Three are needed a year, one for the tip of each carbon rod in a parallel-rod arm. Each joins a tube, 16 mm outside and 14 mm inside, to a 6 mm axle that crosses it at a right angle, 15 mm below the tube's axis; the bearings and shims beside it leave 22 mm along the axle. The tube brings up to 115 N along its length, the axle must turn with the part and show no play, and the distance from tube end to axle must be the same in all three or the arm will twist.

Equal distances matter most, so the tube ends on a flat shoulder in a blind seat and the glue line has no say in the length. I mill the block from 6061 aluminium, 28 x 22 x 34 mm, with seat and axle bore cut from the same datum.

The seat is 16.1 mm in diameter, which leaves 0.05 mm all round for adhesive, and 25 mm deep. That gives about 1,250 mm² of bond: 115 / 1,250 = 0.09 MPa. A blind seat would trap air and push the tube back out, so a 6 mm vent opens through the end wall.

Walls round the seat are about 3 mm, and 4 mm stays between seat and axle. The axle slides through a 6 mm bore with a lead-in at each end. An M4 set screw from below locks it once the bearings' play has been taken up, and lets it come out again.

The model, in OpenSCAD:

```openscad
// Pivot block.

$fn = 96;

TUBE_FIT = 0.1;  // between a carbon tube and what is bonded in or on it
LEAD_IN = 0.3;
ROD_D = 16;
ROD_RISE = 15;
PIVOT_BLOCK = [28, 22, 34];
AXLE_D = 6;
SEAT_DEPTH = 25;
VENT_D = 6;
BLOCK_SCREW_L = 5;
BLOCK_BELOW = AXLE_D / 2 + BLOCK_SCREW_L;
ROD_SEAT = ROD_D + TUBE_FIT;
eps = 0.01;

// A flat-ended hole, down from the origin, with its mouth broken.
module bored(d, depth) {
    rotate_extrude()
        polygon([
            [0, -depth],
            [d / 2, -depth],
            [d / 2, -LEAD_IN],
            [d / 2 + LEAD_IN + eps, eps],
            [0, eps]
        ]);
}

// Axle along y at the origin, flat-ended rod seat along x above it;
// the set screw from below fixes it with the bearings' play taken up.
module rod_block(size, axle, below, depth) {
    difference() {
        translate([-size[0] / 2, -size[1] / 2, -below])
            cube(size);

        translate([size[0] / 2, 0, ROD_RISE])
            rotate([0, 90, 0])
                bored(ROD_SEAT, depth);

        for (s = [1, -1])
            translate([0, s * size[1] / 2, 0])
                rotate([-90 * s, 0, 0])
                    bored(axle, size[1] / 2 + eps);

        translate([0, 0, -below - eps])
            cylinder(d = 4, h = below + eps);
    }
}

// At a rod's tip; the vent lets the air out as it is bonded on.
module pivot_block() {
    difference() {
        rod_block(PIVOT_BLOCK, AXLE_D, BLOCK_BELOW, SEAT_DEPTH);

        translate([0, 0, ROD_RISE])
            rotate([0, -90, 0])
                cylinder(d = VENT_D, h = PIVOT_BLOCK[0]);
    }
}

pivot_block();
```
